A brick-built quadcopter stands on four of these, one under each arm; we need 200,000 a year. Take the floor as z = 0 and the middle of the leg as the origin.

The arm's underside is at z = 12. It has two seats at x = ±4, each 4.8 mm wide and 3.05 mm deep, and the leg must hold in them while the craft flies. Buyers may also press another brick under the leg, with studs 4.85 mm across and 3 mm high at the same two places. Bricks next to it follow the 8 mm grid.

A thumb on the middle of the craft's roof puts up to 8.4 N on one leg. The whole craft weighs 75 g with its payload, so keep the leg light. It lands on carpet and wooden floors.

Height and stud places come from the brick grid, so the work lies in keeping a 12 mm high block light. I mould it in ABS, 15.8 x 7.8 x 12 mm, with two studs that grip at their 4.85 mm feet.

The lowest 3.05 mm is a normal pair of seats with a guide pin between them, so another brick fits underneath. Above that the leg stays hollow up to a 0.95 mm deck. This leaves walls of about 1.5 mm all round.

A 1.2 mm cross wall, with the pin running on up its middle, ties the two long sides together in the hollow part. It stops above the seats, so that the side walls there stay free to spring.

Strength is no concern: 8.4 N on some 60 mm² of wall is 0.14 MPa. All hollows open downward, so the mould needs no slides.

CAD program (CadQuery, mm):

```python
"""Leg brick."""

import math
import cadquery as cq

PITCH = 8
BRICK_PLAY = 0.2
BRICK_W = PITCH - BRICK_PLAY
PLATE_H = 4
LEG_H = 12
SEAT = 4.8
STUD_D = SEAT + 0.05  # studs and seats are held to 0.02, as on all such bricks
STUD_H = 3
STUD_GRIP_H, STUD_TIP_D = 1.4, SEAT - 0.1  # only the stud's foot grips, near the mouth of the seat, where the side walls spring
STUD_PLAY = 0.02  # pins and end walls guide the stud and don't grip it
STUD_CORE_D = 2.6
DECK = 0.95  # the wall under the studs
PIN_D = PITCH - STUD_D - STUD_PLAY  # pins between the seats
PIN_CORE_D = 1.2
DIMPLE_D, DIMPLE_H = 1.8, 0.1  # the gate lies in a dimple on one stud
LEAD_IN = 0.3
DRAFT, ROUND_DRAFT = 0.6, 1  # on flat and on round walls
LEAN, ROUND_LEAN = (math.tan(math.radians(angle)) for angle in (DRAFT, ROUND_DRAFT))
BOX_WALL = 1
CROSS_WALL = 1.2


def turned(profile):
    """A solid of revolution about z from (radius, height) points."""
    return cq.Workplane("XZ").polyline(profile).close().revolve(360, (0, 0), (0, 1))


def post(diameter, foot, tip):
    """A drafted round post or core pin, with the given diameter at its tip."""
    return turned([(0, foot), (diameter / 2 + abs(tip - foot) * ROUND_LEAN, foot), (diameter / 2, tip), (0, tip)])


def stud():
    body = turned([(0, 0), (STUD_D / 2, 0), (STUD_D / 2, STUD_GRIP_H), (STUD_TIP_D / 2, STUD_H), (0, STUD_H)])
    return body.faces(">Z").edges().fillet(LEAD_IN)


grip = PLATE_H - DECK
channel = PITCH + STUD_D + STUD_PLAY

part = cq.Workplane("XY").rect(2 * PITCH - BRICK_PLAY, BRICK_W).extrude(LEG_H, taper=DRAFT)

# a channel as wide as the seat, with a pin between the studs
part = part.cut(cq.Workplane("XY").rect(channel, SEAT).circle(PIN_D / 2).extrude(grip))
# a lead-in round the mouth and the pin
mouth = cq.selectors.BoxSelector((-7, -3, -0.1), (7, 3, 0.1), boundingbox=True)
part = part.edges(mouth).chamfer(LEAD_IN)
part = part.cut(post(PIN_CORE_D, 0, grip))

# above the seats the brick is hollow on both sides of a cross wall
hollow_h = LEG_H - PLATE_H
hollow_x = (channel + CROSS_WALL) / 4
hollow = (
    cq.Workplane("XY", origin=(0, 0, grip))
    .pushPoints([(-hollow_x, 0), (hollow_x, 0)])
    .rect((channel - CROSS_WALL) / 2, SEAT)
    .extrude(hollow_h, taper=DRAFT)
)
pin = turned([
    (0, grip),
    (PIN_D / 2, grip),
    (PIN_D / 2 + hollow_h * LEAN, grip + hollow_h),
    (0, grip + hollow_h),
])
part = part.cut(hollow.cut(pin))

# studs on the deck, each cored from below; one carries a dimple for the gate
for x in (-PITCH / 2, PITCH / 2):
    part = part.union(stud().translate((x, 0, LEG_H)))
    part = part.cut(post(STUD_CORE_D, -BOX_WALL, STUD_H - 1.1).translate((x, 0, LEG_H)))
part = part.cut(
    cq.Workplane("XY", origin=(PITCH / 2, 0, LEG_H + STUD_H)).circle(DIMPLE_D / 2).extrude(-DIMPLE_H)
)

result = part
```
